Our welding gantry stands on two square columns, and each carries a plate on top that overhangs toward the middle of the span. I need the brace for that corner; two go on each column, 48 a year.

Take the corner between the column's inner face and the top plate's underside as datum. The column face is 400 mm wide, flat to 180 mm either side of its middle. The top plate overhangs 700 mm and is 640 mm wide and 25 mm thick. M20 screw heads, 30 mm across, sit under it at 140 and 640 mm out, 265 mm either side of the middle, with one more on the middle line at 640 mm. They must stay reachable with a key.

The corner sees up to 15 kN m at the column face, from weight plus a carriage running into its buffer. Indoors, painted with the column.

The corner has to stay square under 15 kN m, and the screws beneath the top plate have to stay free. A flat plate on edge, welded along both faces, does this without closing the corner in. I laser-cut it from 12 mm S355; nothing needs folding or drilling.

At the column it is 390 mm deep, and 375 mm of that stand on the face below the cut corner. Two plates alone have a section modulus of 2 × 12 × 375² / 6 = 563,000 mm³, so 15 kN m gives 27 MPa. That is low on purpose: depth here buys stiffness.

The moment falls toward the tip, so the lower edge runs straight for 100 mm and then rises until 45 mm is left. The length is 680 mm, which ends 20 mm short of the top plate's edge and leaves a ledge for the weld. Set near the edges of the column's flat, the pair passes well inside the outer screws and either side of the middle one.

The inner corner is cut off by 15 × 15 mm, because the weld between column and top plate runs through there. A fillet with 8 mm legs would hold a square corner 4 mm off both faces; the cut clears it, and the plate seats.

The model, in build123d:

```python
"""Knee plate."""

import math
from build123d import *

SKIN = 12
KNEE_L, KNEE_H = 680, 390
CORNER_CUT = 15  # clears the weld between column and top plate
Z = Vector(0, 0, 1)


def outline(points):
    """A face within corners (x, y), or (x, y, radius) where they are rounded."""
    spots, edges, ends = [Vector(*p[:2]) for p in points], [], []
    for k, p in enumerate(points):
        here = spots[k]
        a, b = (spots[k - 1] - here).normalized(), (spots[(k + 1) % len(spots)] - here).normalized()
        half, r = math.radians(a.get_angle(b)) / 2, p[2] if len(p) > 2 else 0
        ends.append((here + a * (r / math.tan(half)), here + b * (r / math.tan(half))))
        edges.append([Edge.make_three_point_arc(ends[k][0], here + (a + b).normalized() * (r / math.sin(half) - r), ends[k][1])] if r else [])
    return Face(Wire([e for k, arc in enumerate(edges) for e in (*arc, Edge.make_line(ends[k][1], ends[(k + 1) % len(ends)][0]))]))


points = [(CORNER_CUT, 0), (0, -CORNER_CUT), (0, -KNEE_H), (100, -KNEE_H), (KNEE_L, -45), (KNEE_L, 0)]
t = SKIN

with BuildPart() as sheet:
    extrude(outline(points), amount=t, dir=Z)

result = sheet.part
```
